Please design the piece that joins the forward obstacle radar to its bracket on a spraying drone. The radar must come off with the bracket left in place.

The datum is midway between the bracket's two M3 threads, on its front face; z is up. The threads are at x = ±19. The bracket is 54 mm wide and 3 mm thick, and runs from z = +6 down to −40.5. Below that there is only air, with the canopy's skirt 4 mm behind the bracket's front face.

The radar is 60 x 60 x 16 mm and weighs 75 g. Its centre is at z = −35. Two M3 threads in its back, 7 mm deep, are at x = ±19, z = −50. Its lead comes out of the back at z = −20 and goes on through an 8 mm hole in the bracket. Expect spray mist and about 3 N at full thrust. 150 a year.

The radar's threads face backward and sit below the bracket, while the bracket's threads are just above the radar's top edge. A flat plate reaches both: the radar is screwed to it from behind, then the plate is screwed to the bracket from the front, above the radar.

I make it 54 mm wide to match the bracket and 66 mm high, from the bracket's top to 10 mm below the radar's screws. Four 3.4 mm holes and an 8 mm hole for the lead complete it. The button heads behind it stand 1.65 mm proud, which fits the 4 mm ahead of the skirt.

For 3 N, 2 mm of 5052 is ample. Laser cutting gives the outline, its 3 mm corners and all holes in one pass with no bend. Black anodising protects it from the spray.

The model, in CadQuery:

```python
"""Radar plate, drawn flat: y runs up from its lower edge, at the brief's z = -60, and z runs forward from the bracket's front face.
The heights below are from the ground, where the brief's datum is at 556."""

import cadquery as cq

CLEAR = {3: 3.4, 4: 4.5, 5: 5.5, 6: 6.4, 8: 8.4}  # clearance holes
SMALL_HOLE_D = 8
BRACKET_W = 54
BRACKET_TOP = 562
RADAR_PLATE_T = 2
BRACKET_SCREW_X, BRACKET_SCREW_Z, RADAR_SCREW_Z, RADAR_PLATE_Z = 19, 556, 506, 496
RADAR_LEAD_Z = 536
RADAR_LEAD_D = SMALL_HOLE_D

plate = (
    cq.Workplane("XY")
    .box(BRACKET_W, BRACKET_TOP - RADAR_PLATE_Z, RADAR_PLATE_T, centered=(True, False, False))
    .edges("|Z")
    .fillet(3)
    .faces(">Z")
    .workplane(origin=(0, 0, RADAR_PLATE_T))
    .pushPoints([(x, z - RADAR_PLATE_Z) for x in (BRACKET_SCREW_X, -BRACKET_SCREW_X) for z in (BRACKET_SCREW_Z, RADAR_SCREW_Z)])
    .hole(CLEAR[3])
    .pushPoints([(0, RADAR_LEAD_Z - RADAR_PLATE_Z)])
    .hole(RADAR_LEAD_D)
)

result = plate
```
